The drive-end shield of a servo motor carries the whole motor on the customer's machine and holds the locating bearing. Take the mounting face as datum. In front of it the machine has a bore for a 95 j6 spigot, 3 mm high, and four M8 screws on a 115 mm circle at 45°.

Behind it, the motor's housing, 100 mm square with its corners recessed for the M8 screws, starts at 6 mm with a 90 mm bore and M5 threads 44 mm up and 27.5 mm right, repeated each quarter turn. A 52 × 15 mm bearing sits from 10 to 25 mm, followed by a 0.2 mm shim and a 2 mm circlip; a 40 × 7 mm shaft seal starts at 0.5 mm, just behind the shaft's shoulder. Between seal and bearing turns the shaft's circlip, 33 mm across, which is fitted from the front. The winding begins 32 mm back at 30 mm radius.

The bearing brings 900 N radially and up to 270 N toward the machine. Coolant and oil reach the front. We need 3,000 a year.

Bearing, seal, spigot and housing register must share one axis, so a single A380 die casting carries them all and is turned from both sides, with 0.5 mm of stock on the turned end faces.

The wall is 4.5 mm thick and dished back 3 mm toward the bearing boss. Eight 3 mm ribs tie the boss to the register and stiffen it against the 900 N. The boss is 61 mm across, which leaves 4.5 mm round the bearing and 3 mm at the circlip groove. It ends at 29 mm, short of the winding. The bearing's thrust goes into a shoulder at 10 mm.

The M5 screws sit in open pockets 3 mm deep, so their 2.75 mm heads stay below the mounting face. Each pocket nicks the spigot slightly. The register is 89.97 mm across and 5 mm long, with an O-ring groove for the housing joint.

The model, in FreeCAD:

```python
"""Front shield. z = 0 is the mounting face and Z runs into the motor; seen from the front, X points up and Y to the right."""

import math

import FreeCAD as App
import Part
from FreeCAD import Vector

FRAME = 100
FLANGE_T = 6
FLANGE_D = 134
SPIGOT_D, SPIGOT_H = 95, 3  # j6
BOLT_CIRCLE, BOLT_HOLE = 115, 9
POCKET_W, POCKET_DEPTH = 11, 3
FRONT_SCREW_AT = (44, 27.5)  # four, as a pinwheel
CLEARANCE = {3: 3.4, 4: 4.5, 5: 5.5}
LEAD_IN = 0.5
PILOT_PLAY = 0.03
STOCK = 0.5  # on die-cast faces that are machined
DRAFT_OUT, DRAFT_IN = 1.5, 3
CAST_R = 1.5
RING_GROOVE_W = 2.1
RING_GROOVE_DEPTH = 1.2
REGISTER_L, REGISTER_WALL, RING_GROOVE_AT = 5, 3.5, 1.4
STATOR_D = 90
FRONT_BEARING = (25, 52, 15)
FRONT_BEARING_AT = 10
FRONT_BEARING_END = FRONT_BEARING_AT + FRONT_BEARING[2]
BORE_CLIP_D, BORE_CLIP_T, BORE_GROOVE_W = 55, 2, 2.15  # DIN 472 52
SHIM_T = 0.2
BORE_CLIP_AT = FRONT_BEARING_END + SHIM_T
BORE_GROOVE_AT = BORE_CLIP_AT + BORE_CLIP_T - BORE_GROOVE_W  # the clip lies against the flank that takes its load
SEAL, SEAL_AT = (24, 40, 7), 0.5  # DIN 3760 A; seal and hub lie behind the shaft's shoulder
HUB_D, FACE_RECESS_D, FACE_RECESS_AT, FRONT_WALL_END = 48, 84, 1.5, 6
FRONT_DISH = 3  # the wall is dished so far back toward hub and boss
FRONT_BOSS_D, FRONT_BOSS_END = 61, 29
THROAT_D, RELIEF_D, RELIEF_DEPTH = 36, 45, 0.8
RIBS, SHIELD_RIB_T, FRONT_RIB_TOP = 8, 3, 22

ORIGIN, AXIS_Z = Vector(0, 0, 0), Vector(0, 0, 1)


def lean(height, angle):
    """How far a drafted wall moves in over its height."""
    return height * math.tan(math.radians(angle))


def polar(radius, angle):
    return radius * math.cos(math.radians(angle)), radius * math.sin(math.radians(angle))


def turned(point, angle):
    c, s = polar(1, angle)
    return point[0] * c - point[1] * s, point[0] * s + point[1] * c


def pinwheel(point):
    return [turned(point, 90 * k) for k in range(4)]


def half_section(corners):
    """A face through corners (radius, z), or (radius, z, fillet) where a corner is rounded, to revolve about Z."""
    points = [Vector(c[0], 0, c[1]) for c in corners]
    bends = []
    for i, point in enumerate(points):
        if len(corners[i]) == 3:
            radius = corners[i][2]
            before = (points[i - 1] - point).normalize()
            after = (points[(i + 1) % len(points)] - point).normalize()
            half = before.getAngle(after) / 2
            start = point + before * (radius / math.tan(half))
            end = point + after * (radius / math.tan(half))
            middle = point + (before + after).normalize() * (radius / math.sin(half) - radius)
            bends.append((start, middle, end))
        else:
            bends.append((point,))
    edges = []
    for i, bend in enumerate(bends):
        edges.append(Part.makeLine(bends[i - 1][-1], bend[0]))
        if len(bend) == 3:
            edges.append(Part.Arc(*bend).toShape())
    return Part.Face(Part.Wire(edges))


def revolved(corners):
    return half_section(corners).revolve(ORIGIN, AXIS_Z, 360)


def ring(bore, outside, start, width):
    return revolved([(bore / 2, start), (outside / 2, start), (outside / 2, start + width), (bore / 2, start + width)])


def shield_rib(inner, outer, foot, high, low):
    """A drafted rib along X that stands on z = foot and falls from z = high to z = low."""
    def end(x, top):
        root, tip = SHIELD_RIB_T / 2 + lean(abs(high - foot), DRAFT_OUT), SHIELD_RIB_T / 2 + lean(abs(high - top), DRAFT_OUT)
        return Part.makePolygon([Vector(x, -root, foot), Vector(x, root, foot), Vector(x, tip, top), Vector(x, -tip, top), Vector(x, -root, foot)])
    return Part.makeLoft([end(inner, high), end(outer, low)], True, True)


FRONT_REGISTER_R = (STATOR_D - PILOT_PLAY) / 2
FRONT_REGISTER_END = FLANGE_T + REGISTER_L
SEAL_END = SEAL_AT + SEAL[2]
SPIGOT_PROFILE = [(SPIGOT_D / 2 - LEAD_IN, -SPIGOT_H), (SPIGOT_D / 2, LEAD_IN - SPIGOT_H), (SPIGOT_D / 2, 0)]
SEAL_BORE = [(HUB_D / 2 + 1, SEAL_AT), (SEAL[1] / 2 + LEAD_IN, SEAL_AT), (SEAL[1] / 2, SEAL_AT + 2 * LEAD_IN), (SEAL[1] / 2, SEAL_END), (THROAT_D / 2, SEAL_END)]
FRONT_REGISTER = [(FRONT_REGISTER_R - LEAD_IN, FRONT_REGISTER_END), (FRONT_REGISTER_R, FRONT_REGISTER_END - LEAD_IN), (FRONT_REGISTER_R, FLANGE_T)]
FRONT_SEAT = [
    (FRONT_BEARING[1] / 2 + LEAD_IN, FRONT_BOSS_END), (FRONT_BEARING[1] / 2, FRONT_BOSS_END - LEAD_IN), (FRONT_BEARING[1] / 2, FRONT_BEARING_AT),
    (RELIEF_D / 2, FRONT_BEARING_AT), (RELIEF_D / 2, FRONT_BEARING_AT - RELIEF_DEPTH), (THROAT_D / 2, FRONT_BEARING_AT - RELIEF_DEPTH)]


def drafted_flange(back):
    """The square flange with its corners turned off, drafted from z = back toward the front."""
    height = FLANGE_T + 2 * STOCK
    inset = lean(height, DRAFT_OUT)

    def square(half, z):
        return Part.makePolygon([Vector(-half, -half, z), Vector(half, -half, z), Vector(half, half, z), Vector(-half, half, z), Vector(-half, -half, z)])
    block = Part.makeLoft([square(FRAME / 2 - inset, back - height), square(FRAME / 2, back)], True, True)
    flange = block.common(Part.makeCone(FLANGE_D / 2 - inset, FLANGE_D / 2, height, Vector(0, 0, back - height)))
    return flange.cut(Part.makeCylinder(STATOR_D / 2 - 1, FRAME, Vector(0, 0, -FRAME / 2)))


def front_shield_casting():
    """As it leaves the die, with stock on the faces that are turned; z = 0 is the flange face."""
    nose, back, ring_end, boss = -SPIGOT_H - STOCK, FLANGE_T + STOCK, FRONT_REGISTER_END + STOCK, FRONT_BOSS_END + STOCK
    recess, hollow = lean(FACE_RECESS_AT - nose, 4.5), STATOR_D / 2 - REGISTER_WALL
    hub, seat, floor = SEAL_AT - STOCK, FRONT_BEARING[1] / 2 - 0.3, FRONT_BEARING_AT + STOCK
    body = revolved([
        (SEAL[1] / 2 - 0.3, hub), (HUB_D / 2, hub), (HUB_D / 2 + recess, FACE_RECESS_AT + FRONT_DISH, CAST_R), (FRONT_BOSS_D / 2, FACE_RECESS_AT + FRONT_DISH, 3),
        (FACE_RECESS_D / 2 - recess, FACE_RECESS_AT, CAST_R), (FACE_RECESS_D / 2, nose),
        (SPIGOT_D / 2 + STOCK, nose), (SPIGOT_D / 2 + STOCK + lean(SPIGOT_H, DRAFT_IN), -STOCK, 0.8), (FRAME / 2 - 0.5, -STOCK),
        (FRAME / 2 - 0.5, back), (STATOR_D / 2 + STOCK + lean(REGISTER_L, DRAFT_IN), back, 0.8), (STATOR_D / 2 + STOCK, ring_end),
        (hollow, ring_end), (hollow - lean(ring_end - FRONT_WALL_END, 4.5), FRONT_WALL_END, CAST_R),
        (FRONT_BOSS_D / 2 + lean(boss - FRONT_WALL_END, 2), FRONT_WALL_END + FRONT_DISH, CAST_R), (FRONT_BOSS_D / 2, boss),
        (seat, boss), (seat - lean(boss - floor, 2.2), floor, 0.8), (THROAT_D / 2 - 0.3, floor),
        (THROAT_D / 2 - 0.3 - lean(floor - SEAL_END, 5), SEAL_END - STOCK),
        (SEAL[1] / 2 - 0.3 - lean(SEAL[2], 3.6), SEAL_END - STOCK, 0.8)])
    body = drafted_flange(back).fuse(body).removeSplitter()
    rib = shield_rib(FRONT_BOSS_D / 2 - 1, hollow + 1, FRONT_WALL_END - 1, FRONT_RIB_TOP, FRONT_REGISTER_END - 2)
    ribs = [rib.rotated(ORIGIN, AXIS_Z, k * 360 / RIBS) for k in range(RIBS)]
    all_ribs = Part.makeCompound(ribs)

    def at_rib_root(edge):
        """Whether an edge runs where a rib meets the body."""
        middle = Part.Vertex(edge.valueAt((edge.FirstParameter + edge.LastParameter) / 2))
        return all_ribs.distToShape(middle)[0] < 0.005 and body.distToShape(middle)[0] < 0.005
    casting = body.fuse(ribs)
    return casting.makeFillet(0.6, [e for e in casting.Edges if at_rib_root(e)])


shield, out = front_shield_casting(), FLANGE_D
# Front side: faces, spigot, sunken hub and seal bore
shield = shield.cut(revolved([(0, -10), (out, -10), (out, 0), *SPIGOT_PROFILE[::-1], (SEAL_BORE[0][0], -SPIGOT_H), *SEAL_BORE, (0, SEAL_END)]))
# Inner side: register, bearing seat and their grooves
shield = shield.cut(revolved([(STATOR_D / 2 - REGISTER_WALL - 0.5, FRONT_REGISTER_END), *FRONT_REGISTER, (out, FLANGE_T), (out, FRONT_REGISTER_END + 1),
                              (STATOR_D / 2 - REGISTER_WALL - 0.5, FRONT_REGISTER_END + 1)]))
shield = shield.cut(revolved([(0, FRONT_BOSS_END + 1), (out, FRONT_BOSS_END + 1), (out, FRONT_BOSS_END), *FRONT_SEAT, (THROAT_D / 2, 0), (0, 0)]))
shield = shield.cut(ring(STATOR_D - 2 * RING_GROOVE_DEPTH, STATOR_D, FLANGE_T + RING_GROOVE_AT, RING_GROOVE_W))
shield = shield.cut(ring(RELIEF_D, BORE_CLIP_D, BORE_GROOVE_AT, BORE_GROOVE_W))
# Mounting holes, and the open pockets of the shield screws
for x, y in pinwheel(polar(BOLT_CIRCLE / 2, 45)):
    shield = shield.cut(Part.makeCylinder(BOLT_HOLE / 2, FRAME, Vector(x, y, -FRAME / 2)))
x, y = FRONT_SCREW_AT
r = POCKET_W / 2
pocket = Part.Face(Part.Wire([
    Part.Arc(Vector(x, y + r, -SPIGOT_H), Vector(x - r, y, -SPIGOT_H), Vector(x, y - r, -SPIGOT_H)).toShape(),
    Part.makePolygon([Vector(x, y - r, -SPIGOT_H), Vector(x + POCKET_W, y - r, -SPIGOT_H), Vector(x + POCKET_W, y + r, -SPIGOT_H), Vector(x, y + r, -SPIGOT_H)]),
])).extrude(Vector(0, 0, POCKET_DEPTH + SPIGOT_H))
for k in range(4):
    shield = shield.cut(pocket.rotated(ORIGIN, AXIS_Z, 90 * k))
for x, y in pinwheel(FRONT_SCREW_AT):
    shield = shield.cut(Part.makeCylinder(CLEARANCE[5] / 2, FRAME, Vector(x, y, -FRAME / 2)))

result = shield
Part.show(result)
```
